Front end of a 400 W servo motor. It bolts the motor to the machine and holds the front shaft bearing. Datum: mounting face z = 0, z toward the motor.
- Machine: 60 mm square face, bore for a 50 h7 pilot 3 high, M4 screws through 4.5 holes on a 70 circle, heads on the motor's side.
- Bearing: 35 outside, from z = 1 to 12. Its outer ring must slide. A wave washer 34.4 across fills z = -0.7 to 1.
- Shaft: 15 across where it passes through.
- Frame: starts at z = 8, bore 56, corners recessed to 19.8 from the axis. Joint watertight.
- Four M3 bolts arrive from the rear at (16, 26.5) and its quarter turns. Tips at z = 1.3.
- The winding begins at z = 11.6.
- Bearing load 330 N radial, washer 125 N, motor torque 3.8 N m.
- About 100 C. 20,000 a year.

Pilot, bearing seat and frame spigot must share one axis, while the rest only has to be stiff and light. At 20,000 a year I die cast it in A380 and turn just those and the two joint faces.

The plate is 8 thick and steps down to 6 at the four ears, where the M4 heads sit. About 3 mm of metal remains outside each hole. The bearing seat is bored to 35 and its floor lies at z = -0.7, which gives the washer its 1.7. A hole of 15.6 leaves 0.3 round the shaft.

A spigot 3.2 long enters the frame with 0.03 of play and carries a groove for a 1 mm O-ring, squeezed by a fifth. It ends at z = 11.2, clear of the winding. A cored ring between spigot and bearing hub avoids a thick lump that would cast porous, and leaves a hub wall of about 2.8. The M3 threads run through the plate, so the bolts engage 6.7 mm. They lie outside the O-ring and need no seal.

The part in build123d (millimetres):

```python
"""Flange."""

from math import cos, radians, sin, tan
from build123d import *

SQUARE = 60
RECESS, RECESS_LEAN, RECESS_R, EDGE_R = 19.8, 2, 4.5, 1.5
CAST_DRAFT = 2
CORE_DRAFT = 3.5
LEAD_IN = 0.5
BOLT_OUT = 26.5
BOLT_SIDE = 16
M3 = 3
SPIGOT_L, SPIGOT_PLAY, SPIGOT_WALL = 3.2, 0.03, 2.8
GROOVE_FROM = 0.9
GROOVE_W = 1.4
GROOVE_DEPTH = 0.8
EAR_T, FLANGE_T, EAR_R, EAR_ROOT_R, EAR_EDGE_R = 6, 8, 5.5, 0.7, 0.4
MOUNT_CIRCLE, MOUNT_HOLE = 70, 4.5
PILOT_D, PILOT_H = 49.99, 3
DISH_D, DISH_AT, SHAFT_HOLE = 43, -2.5, 15.6
WASHER_AT, FRONT_HUB_D, MOAT_AT = -0.7, 40.5, 3
STATOR_D = 56
FRONT_BEARING = (15, 35, 11, 21.4)
HALF = SQUARE / 2
FRONT_HUB_AT = FLANGE_T + SPIGOT_L


def polar(r, angle):
    return r * cos(radians(angle)), r * sin(radians(angle))


def turned(x, y, angle):
    a = radians(angle)
    return x * cos(a) - y * sin(a), x * sin(a) + y * cos(a)


def slope(length, angle):
    return length * tan(radians(angle))


TIE_BOLTS = [turned(BOLT_SIDE, BOLT_OUT, 90 * k) for k in range(4)]
MOUNT_HOLES = [polar(MOUNT_CIRCLE / 2, 45 + 90 * k) for k in range(4)]
UNDER_TOP = (Align.CENTER, Align.CENTER, Align.MAX)


def section(points):
    """A half section through the shaft's axis, from corners (radius, z) or (radius, z, fillet)."""
    with BuildSketch(Plane.XZ) as sketch:
        Polygon(*[point[:2] for point in points], align=None)
        for r, z, blend in (point for point in points if len(point) == 3):
            fillet(sketch.vertices().sort_by_distance((r, z, 0))[0], blend)
    return sketch.sketch


def drafted(sketch, amount, angle):
    """An extrusion whose sides lean in by angle as they leave the sketch."""
    prisms = []
    for face in sketch.faces():
        way = face.normal_at() * (1 if amount > 0 else -1)
        prism = Solid.extrude(face, way * abs(amount))
        sides = [side for side in prism.faces() if abs(side.normal_at().dot(way)) < 0.5]
        prisms.append(prism.draft(sides, Plane(face.center(), z_dir=way), angle))
    return prisms


def body_outline():
    """The square with four recessed corners, which leave room for the mounting screws."""
    mouth = RECESS - slope(HALF - RECESS, RECESS_LEAN)
    corner = [(HALF, mouth), (RECESS, RECESS), (mouth, HALF)]
    with BuildSketch() as outline:
        Polygon(*[turned(*point, 90 * k) for k in range(4) for point in corner], align=None)
        fillet(outline.vertices().sort_by_distance((0, 0, 0))[:4], RECESS_R)
        fillet(outline.vertices().sort_by_distance((0, 0, 0))[-8:], EDGE_R)
    return outline.sketch


def level(builder, z):
    """The edges that lie in the plane z."""
    return builder.edges().filter_by(lambda edge: all(abs(edge.position_at(t).Z - z) < 0.001 for t in (0, 0.5, 1)))


def spigot(bore, face, way, length=SPIGOT_L, play=SPIGOT_PLAY, width=GROOVE_W, depth=GROOVE_DEPTH):
    """Outer corners of a spigot with its O-ring groove and lead-in, from the joint face outward."""
    r, root = (bore - play) / 2, bore / 2 - depth
    steps = [(r, 0), (r, GROOVE_FROM), (root, GROOVE_FROM), (root, GROOVE_FROM + width), (r, GROOVE_FROM + width),
             (r, length - LEAD_IN), (r - LEAD_IN / 2, length)]
    return [(radius, face + way * z) for radius, z in steps]


def flange_moat():
    """The cored ring between the bearing hub and the spigot."""
    inner, outer, depth = FRONT_HUB_D / 2, STATOR_D / 2 - SPIGOT_WALL, FRONT_HUB_AT + 1 - MOAT_AT
    lean = slope(depth, CORE_DRAFT)
    return section([(inner + lean, MOAT_AT, 1), (outer - lean, MOAT_AT, 1), (outer, MOAT_AT + depth), (inner, MOAT_AT + depth)])


def flange_dish():
    """The shallow cored dish inside the pilot."""
    return section([(0, DISH_AT), (DISH_D / 2 - 1, DISH_AT, 1), (DISH_D / 2 + 1, DISH_AT - 2), (0, DISH_AT - 2)])


def flange_plate(stock=0.0):
    """Square plate with four ears, and the step that carries on the frame's outline. It is widest just under the ears' rounded edge."""
    step, widest = FLANGE_T - EAR_T + stock, EAR_T - EAR_EDGE_R
    with BuildPart() as plate:
        with BuildSketch(Plane.XY.offset(widest)) as square:
            RectangleRounded(SQUARE, SQUARE, EAR_R)
        with Locations((0, 0, EAR_T)):
            Cylinder(SQUARE, EAR_T + stock, align=UNDER_TOP)
            add(drafted(body_outline(), step, CAST_DRAFT))
        fillet(plate.faces().filter_by(Plane.XY).sort_by(Axis.Z)[1].inner_wires()[0].edges(), EAR_ROOT_R)
        add(drafted(square.sketch, FLANGE_T, CAST_DRAFT)[0] + drafted(square.sketch, -widest - stock, CAST_DRAFT)[0], mode=Mode.INTERSECT)
        fillet(level(plate, EAR_T).sort_by_distance((0, 0, 0))[-4:], EAR_EDGE_R)
    return plate.part


pilot, seat = PILOT_D / 2, FRONT_BEARING[1] / 2
with BuildPart() as flange:
    add(flange_plate())
    revolve(section([(0, -PILOT_H), (pilot - LEAD_IN, -PILOT_H), (pilot, LEAD_IN - PILOT_H), (pilot, FLANGE_T),
                     *spigot(STATOR_D, FLANGE_T, 1), (0, FRONT_HUB_AT)]), Axis.Z)
    revolve(flange_moat(), Axis.Z, mode=Mode.SUBTRACT)
    revolve(flange_dish(), Axis.Z, mode=Mode.SUBTRACT)
    # Seat of the floating 6202 bearing and its wave washer
    revolve(section([(0, -PILOT_H), (SHAFT_HOLE / 2, -PILOT_H), (SHAFT_HOLE / 2, WASHER_AT), (seat, WASHER_AT),
                     (seat, FRONT_HUB_AT - LEAD_IN), (seat + LEAD_IN, FRONT_HUB_AT), (0, FRONT_HUB_AT)]), Axis.Z, mode=Mode.SUBTRACT)
    with Locations(Plane.XY.offset(EAR_T)), Locations(*MOUNT_HOLES):
        CounterSinkHole(MOUNT_HOLE / 2, MOUNT_HOLE / 2 + LEAD_IN, counter_sink_angle=90)
    with Locations(*TIE_BOLTS):
        Hole(M3 / 2)

result = flange.part
```
